Design the lid of the access window at the elbow end of a robot's upper arm. Through the window, fitters reach the elbow's screws and a cable clip. In use it keeps out oil mist and metal dust.

With the elbow axis as datum, the window is a slot with 40 mm end radii. One end is centred on the axis, the other 30 mm toward the shoulder. The milled face round it is flat to 50 mm from the same centres. It has four M3 threads, 5 mm deep: 31.1 mm to either side of the slot's middle line, and 46.1 mm to either side of its centre along the slot.

The lid moves with the arm and carries no load but an occasional hand. It may stand out by 5 mm, screws included. Yearly need: 200.

The seat is flat and the lid unloaded, so it is a flat plate that follows the window: 5052 sheet, laser cut, tumbled and painted.

Its outline is a slot 96 mm wide and 126 long. That laps the window by 8 mm all round, enough for a bead of sealant, and stays 2 mm inside the edge of the milled face.

The four 3.4 mm holes lie on a 62.2 × 92.2 mm rectangle, in the middle of the lap. Each leaves 2.3 mm of metal to the lid's edge and as much to the window.

At 2 mm thick, plus 1.65 for an M3 button head, it stands out 3.65 mm of the 5 allowed. The outline has no corners that could catch on the machine.

The model, in OpenSCAD:

```openscad
// Arm cover. Over the window at the elbow. The origin is the slot's centre, 15 mm from the elbow axis toward the shoulder, and y runs along the slot

$fn = 96;
eps = 0.01;

CLEARANCE = 3.4;  // M3
ARM_WINDOW = 80;
ARM_WINDOW_RUN = 30;
ARM_LAP = 8;
ARM_COVER_T = 2;

function polar(radius, angle) = radius * [cos(angle), sin(angle)];

WINDOW_SCREW = polar((ARM_WINDOW + ARM_LAP) / 2, 45) + [0, ARM_WINDOW_RUN / 2];

module grid(across, along) {
    for (x = [-1, 1], y = [-1, 1])
        translate([x * across / 2, y * along / 2])
            children();
}

module arm_window(lap = 0) {
    hull()
        for (y = [-1, 1])
            translate([0, y * ARM_WINDOW_RUN / 2])
                circle(d = ARM_WINDOW + 2 * lap, $fn = 360);
}

difference() {
    linear_extrude(ARM_COVER_T)
        arm_window(ARM_LAP);

    // Through holes for the screws
    grid(2 * WINDOW_SCREW.x, 2 * WINDOW_SCREW.y)
        translate([0, 0, -eps])
            cylinder(d = CLEARANCE, h = ARM_COVER_T + 2 * eps);
}
```
